A strap pulls a quadcopter's battery up against the flat underside of a printed tray. Something between them must stop the pack from sliding. The datum is the middle of the battery's top face.

- The battery's face is 43 x 73 mm, in a smooth wrapping.
- Two slots with cable ties in the tray come within 14 mm of the long centreline, one on each side, about 23 mm in front of the middle. They must stay free. The ties stand 0.5 mm below the tray's underside, and the battery must not press on them.
- The craft spins at up to 25 rad/s with the 172 g pack 8.5 mm off the axis, which pushes it sideways with 0.9 N.
- The battery hangs close to the floor, so add no more than 1.5 mm of height.
- It must stay on the tray when the battery is changed.
- Five a year, made without dedicated tooling.

Rubber grips both the smooth wrapping and the printed tray. I choose self-adhesive EPDM sheet, 1 mm thick, inside the 1.5 mm allowed. That also holds the battery 0.5 mm clear of the ties. The glued side stays on the tray while packs come and go.

The tie slots set the width. At 26 mm the pad's edges lie 13 mm from the centreline, 1 mm short of the slots. Its length of 60 mm ends 6.5 mm inside the battery at both ends, so no edge is exposed to be peeled up. The corners are rounded by 3 mm for the same reason.

Five pieces a year don't justify a cutting die, so a laser cuts the outline from the sheet.

CAD program (CadQuery, mm):

```python
"""Battery pad."""

import cadquery as cq

BATTERY_PAD, BATTERY_PAD_T = (26, 60), 1

result = (
    cq.Workplane("XY")
    .rect(*BATTERY_PAD)
    .extrude(BATTERY_PAD_T)
    .edges("|Z")
    .fillet(3)
)
```
